This is the rotating top of a drone's outrunner motor, which joins shaft, magnet ring and propeller adapter. Heights count from the top of the upper bearing, whose inner ring is 5.6 mm across. The 4 mm h6 shaft rises to +14.5, with a 4 mm long flat centred at +10.4; the adapter, 20 mm across, sits at +13 on three M2.5 screws at radius 6.6, which reach 3.2 mm down. A steel ring, 32.6 mm bore and 35 mm outside, hangs from +3.5 and holds fourteen magnets 4.9 mm wide with their tops at −1, running 0.4 mm off a 28 mm stator that ends at −1.5. Its coils reach +0.7 within radius 12.7 and need cooling air. Torque peaks at 0.31 N m, thrust at 15 N and speed at 11,400 rpm; 1,600 are made a year.

The 0.4 mm gap decides how this is made. I turn the ring's spigot and the shaft's bore in one chucking of 6061-T6, so that they run true to each other.

The spigot is 32.64 mm across, a press fit in the ring, and a lip above it stops the ring at +3.5. The bore is 3.98 mm and grips the shaft over nearly 13 mm. A radial M2.5 hole at +10.4 takes a grub screw onto the flat as a second lock. Below, a 5.5 mm boss touches the bearing's inner ring alone.

The underside lies at +1.5, 0.8 mm above the coils. A skirt with a 29.6 mm bore reaches down past the magnets' tops and clears the stator by 0.8 mm. Its fourteen slots, 5 mm wide and 2 mm deep, set the magnets' pitch and height while they are glued.

The roof slopes from the rim up to a 20 mm neck, which has depth for the three blind M2.5 threads. Six 4 mm holes at radius 12.5 let air through.

The model, in CadQuery:

```python
"""Motor bell. Pressed on its shaft; the grub screw is a second lock.

z = 0 is the motor's foot, 26 mm below the top of the upper bearing.
"""

import cadquery as cq

CAN_D = 35
STATOR_Z = 10.5
STATOR_STACK = 14
TUBE_TOP = 26
RING_TOP = 29.5
RING_BORE = 32.6
MAGNET_COUNT = 14
MAGNET_SLOT = 5
MAGNET_HEIGHT = 15
MAGNET_TOP = STATOR_Z + (STATOR_STACK + MAGNET_HEIGHT) / 2
SKIRT_Z, SKIRT_BORE = MAGNET_TOP - 2, 29.6  # the bell's slotted skirt keeps the magnets on pitch
BELL_UNDER, BELL_RIM, BELL_SHOULDER, BELL_TOP, NECK_D, BELL_BOSS_D = 27.5, 30.3, 35, 39, 20, 5.5
VENT_COUNT, VENT_D, VENT_RADIUS = 6, 4, 12.5
GRUB_D = 2.5
GRUB_Z = 36.4
SHAFT_D = 4
ADAPTER_BOLT_RADIUS = 6.6
ADAPTER_BOLTS = 3
ADAPTER_THREAD = 4
ADAPTER_DRILL = 5.5
PRESS = 0.02
LEAD = 0.3


def revolved(points):
    """A round piece, from the (radius, z) corners of its half section."""
    return cq.Workplane("XZ").polyline(points).close().revolve(360, (0, 0, 0), (0, 1, 0))


def blind_thread(d, core, thread, drilled):
    """A blind tapped hole from z = 0 downward, with its drill's point."""
    return revolved([(0, 0), (d / 2, 0), (d / 2, -thread), (core / 2, -thread), (core / 2, -drilled), (0, -drilled - 0.3 * core)])


def bell_spigot():
    spigot = RING_BORE / 2 + PRESS
    return [(spigot - LEAD, SKIRT_Z), (spigot, SKIRT_Z + LEAD), (spigot, RING_TOP), (CAN_D / 2, RING_TOP)]


def bell_crown():
    return [(CAN_D / 2, BELL_RIM), (NECK_D / 2, BELL_SHOULDER), (NECK_D / 2, BELL_TOP)]


bore = (SHAFT_D - PRESS) / 2
inside = [(bore, BELL_TOP), (bore, TUBE_TOP + LEAD), (bore + LEAD, TUBE_TOP), (BELL_BOSS_D / 2, TUBE_TOP), (BELL_BOSS_D / 2, BELL_UNDER),
          (SKIRT_BORE / 2, BELL_UNDER), (SKIRT_BORE / 2, SKIRT_Z)]

magnet_slots = (
    cq.Workplane("XY", origin=(0, 0, MAGNET_TOP))
    .polarArray(SKIRT_BORE / 2, 0, 360, MAGNET_COUNT)
    .rect(MAGNET_SLOT, MAGNET_SLOT)
    .extrude(SKIRT_Z - MAGNET_TOP)
)
vents = (
    cq.Workplane("XY", origin=(0, 0, BELL_TOP))
    .polarArray(VENT_RADIUS, 180 / VENT_COUNT, 360, VENT_COUNT)
    .circle(VENT_D / 2)
    .extrude(SKIRT_Z - BELL_TOP)
)
grub = cq.Workplane("YZ").center(0, GRUB_Z).circle(GRUB_D / 2).extrude(NECK_D)

bell = revolved(inside + bell_spigot() + bell_crown()).cut(magnet_slots).cut(vents)
adapter_hole = blind_thread(2.5, 2.05, ADAPTER_THREAD, ADAPTER_DRILL).translate((ADAPTER_BOLT_RADIUS, 0, BELL_TOP))
for k in range(ADAPTER_BOLTS):
    bell = bell.cut(adapter_hole.rotate((0, 0, 0), (0, 0, 1), (k + 0.5) * 360 / ADAPTER_BOLTS))
bell = bell.cut(grub)

result = bell
```
